- Closes the open end of a drone's arm tube, so that spray can't run along it to the electronics in the body.
- Tube: 32 mm bore, with a 0.8 mm chamfer at its mouth.
- A braided cable loom, 10.2 mm thick, leaves the tube with its centre 8.5 mm beside the tube's axis.
- The loom is already in place, with a larger connector on its end, when this part goes on.
- An M5 bolt crosses the tube with its centre 22 mm in from the mouth, so about 19 mm of depth is free.
- No load but splashes and vibration. It must come out again by hand for service.
- Six to a drone, 2,400 a year.

A soft disc does this, with sealant in the loom's braid: the disc seals by its own squeeze and needs no fastener. Closed-cell EPDM foam sheet, which doesn't soak up water, 8 mm thick, is die-cut in one stroke with its hole and slit.

The disc is 34 mm across in a 32 mm bore, so it is squeezed by 1 mm all round, and the tube's chamfer leads it in. The hole is 10 mm for the 10.2 mm loom and sits 8.5 mm off centre, where the loom runs. Since the connector can't pass the hole, a 1 mm slit opens it to the nearest edge, through only 3.5 mm of foam. The disc goes round the loom sideways, and pushing it into the tube shuts the slit.

The disc alone doesn't keep the body dry: it seals round the loom, but spray can still creep through the open braid and between the leads. So before the disc goes on, 15 mm of the loom, centred on the plug's place, is filled with neutral-cure sealant right through to the leads, wiped down to 10.2 mm and left to cure. That leaves 3.5 mm to spare at each end of the disc, and as the sealant has cured first, it doesn't glue the disc in, which still comes out by hand.

At 8 mm thick it stays well clear of the bolt.

The model, in build123d:

```python
"""Tube plug. Keeps spray out of the body. It goes round the loom by its slit, which shuts as it is pushed into the tube."""

from build123d import *

TUBE_D = 35
TUBE_R = TUBE_D / 2
LEAD_Y = 8.5
LOOM_D = 10.2  # its braid is filled with sealant where it passes the plug
TUBE_PLUG, PLUG_HOLE, PLUG_SLIT = (TUBE_D - 1, 8), LOOM_D - 0.2, 1  # foam, in the inner tube's mouth
CUT = Mode.SUBTRACT

with BuildPart() as part:
    with BuildSketch():
        Circle(TUBE_PLUG[0] / 2)
        with Locations((LEAD_Y, 0)):
            Circle(PLUG_HOLE / 2, mode=CUT)
            Rectangle(TUBE_R, PLUG_SLIT, align=(Align.MIN, Align.CENTER), mode=CUT)
    extrude(amount=TUBE_PLUG[1])

result = part.part
```
